Wanted: a spacer that keeps a spring rod central on its pin; two per switch, 4,000 a year.

The pin is 10 mm in diameter and spans two steel plates whose inner faces are 33 mm apart. The rod's head sits midway on the pin. It is a round bar of 18 mm, cross-drilled for the pin, with its axis square to it. One spacer goes on each side of it.

The rod swings on the pin as the mechanism goes over centre, so leave about half a millimetre of total end play. A spring seat, 30 mm across, travels with the rod, and its near face is 11 mm from the pin's axis.

The spring's force goes through the pin. The spacers see only light side thrust, in dry indoor air.

The gap on each side is (33 - 18) / 2 = 7.5 mm. A length of 7.2 mm leaves 0.6 mm in all, so the head can swing but can't wander.

The outside is the real choice. The head is round, so the spacer touches it only along a line, and the pin's hole takes out the middle of that line. At 14 mm across, about 1.6 mm of bearing remain on either side of the hole, and the spring seat is still 4 mm away.

With so little thrust, S235 does. It is drilled 10.2 mm, chamfered and parted from 14 mm bar, so the outside needs no turning, and then zinc plated.

The part in CadQuery (millimetres):

```python
"""Toggle spacer."""

import cadquery as cq

SNUG = {6: 6.2, 8: 8.2, 10: 10.2, 12: 12.2}  # holes that locate a bolt or turn on it
SECTOR_GAP = 33
TOGGLE_PIN_D = 10
TOGGLE_HEAD_D = 18


def ring(outside, inside, length, lead=0.3):
    return (
        cq.Workplane("XY")
        .circle(outside / 2)
        .extrude(length)
        .edges("%CIRCLE")
        .chamfer(lead)
        .faces(">Z")
        .workplane()
        .hole(inside)
    )


def make_toggle_spacer():
    return ring(14, SNUG[TOGGLE_PIN_D], (SECTOR_GAP - TOGGLE_HEAD_D) / 2 - 0.3)


result = make_toggle_spacer()
```
